Four of these hold each sputter cathode up against the underside of the chamber's base plate, and then carry an earthed cover below it. Eight go into a machine, so 240 a year.

Measure down from the plate's underside. The plate has M4 threads 10 mm deep. The stud passes a ceramic bush with a Ø4.1 bore, whose lower end is 22 mm down and Ø8.5 across. The cover's floor has its inner face at 40 mm, is 4 mm thick, and is fixed by an M4 x 10 screw from below. The cover's wall stands 7 mm from the stud's axis.

Each stud presses the seals with about 150 N. The cathode's return current, 0.5 A DC or 300 W of RF, flows from the cover to the plate through the four studs. They are fitted from below with a spanner or socket.

One piece does both jobs: an M4 shank that clamps, and a long hexagon that is also the cover's spacer. It is turned from 8 mm hexagon bar, so the spanner flats come with the stock. Brass C360 conducts the return current well and cuts easily at 240 a year.

The hexagon is 18 mm long and fills the space from the bush at 22 mm to the cover at 40. Its corners reach 4.6 mm from the axis, inside the 7 mm available.

The shank is 28 mm long. After the 22 mm up to the plate it leaves 6 mm in the plate's thread, one and a half diameters, and it can't bottom in the 10 mm hole. At 150 N the thread sees about 17 MPa.

The lower end is tapped M4, 8 mm deep, since the cover's screw enters by 6 mm. Both ends of the hexagon are chamfered.

CAD program (OpenSCAD, mm):

```openscad
// Cathode stud. Clamps the cathode's flange to the base plate, and carries the cover.
// Drawn upside down: z = 0 is the shoulder on the bush, 22 mm below the plate's underside, and +z points down to the cover.
// COVER_DROP and STUD_SEAT are measured down from the flange's underside, which lies 15 mm below the plate's.

$fn = 96;

COVER_DROP = 25;
STUD_AF = 8;
STUD_THREAD_L = 28;
STUD_SEAT = 7;

height = COVER_DROP - STUD_SEAT;
eps = 0.01;

// Revolves a profile of [diameter, z] about z.
module turned(profile) {
    rotate_extrude()
        polygon([for (p = profile) [p[0] / 2, p[1]]]);
}

module hexagon(flats, z0, z1) {
    translate([0, 0, z0])
        linear_extrude(z1 - z0)
            circle(r = flats / 2 / cos(30), $fn = 6);
}

difference() {
    intersection() {
        turned([
            [0, -STUD_THREAD_L],
            [3, -STUD_THREAD_L],
            [4, 0.5 - STUD_THREAD_L],
            [4, 0],
            [STUD_AF - 0.2, 0],
            [STUD_AF + 1.8, 1],
            [STUD_AF + 1.8, height - 1],
            [STUD_AF - 0.2, height],
            [0, height]
        ]);
        hexagon(STUD_AF, -STUD_THREAD_L - eps, height + eps);
    }
    translate([0, 0, height - 8])
        cylinder(d = 4, h = 8 + eps);
}
```
